- Keeps rain and hose water out of an electrical bay, under a lid that is taken off for service.
- Below: a flat steel rim, 888 × 554 mm outside and 30 mm wide.
- Above: a flat lid of 3 mm aluminium. Twelve screws pull it down on spacers 12 mm across, which hold it 4 mm above the rim.
- Spacers, from the rim's centre: at x = 0, ±214.5 and ±429 mm on both long sides (y = ±262 mm), and at x = ±429 mm, y = 0.
- Outdoors: sun, mud, spray chemicals.
- 100 a year.

The spacers fix the gap at 4 mm, whatever the fitter's torque. I choose sheet 6 mm thick, so the lid squeezes it by a third. That takes up waves in a welded rim without bowing a 3 mm lid much between its screws.

The material is closed-cell EPDM foam, which doesn't soak up water at its cut edges and stands weather.

Strips would be cheaper in material but leave a joint at each corner, where water would find its way in. I cut the frame in one piece on the laser, to the rim's own outline. The 12.5 mm holes slip over the spacers and leave 8.75 mm of foam on both sides of each, so the seal runs on past every screw.

The part in build123d (millimetres):

```python
"""Drive gasket."""

from build123d import *

HULL_X = 450
WALL = 6
HULL_Y = 1000
INNER_X = HULL_X - WALL
INNER_Y = HULL_Y - WALL
DRIVE_BAY = (440, INNER_Y)
RIM_W = 30
GASKET_T = 6


def holes(d, points=((0, 0),)):
    with Locations(*points):
        Circle(d / 2, mode=Mode.SUBTRACT)


def lid_screws(bay):
    x, y = INNER_X - RIM_W / 2, (bay[1] - bay[0] - RIM_W) / 2
    return [*((x * k / 2, s * y) for k in range(-2, 3) for s in (-1, 1)), (-x, 0), (x, 0)]


bay = DRIVE_BAY
t = GASKET_T
hole = 12.5

with BuildPart() as frame:
    with BuildSketch():
        Rectangle(2 * INNER_X, bay[1] - bay[0])
        RectangleRounded(2 * (INNER_X - RIM_W), bay[1] - bay[0] - 2 * RIM_W, 8, mode=Mode.SUBTRACT)
        holes(hole, lid_screws(bay))
    extrude(amount=t)

result = frame.part
```
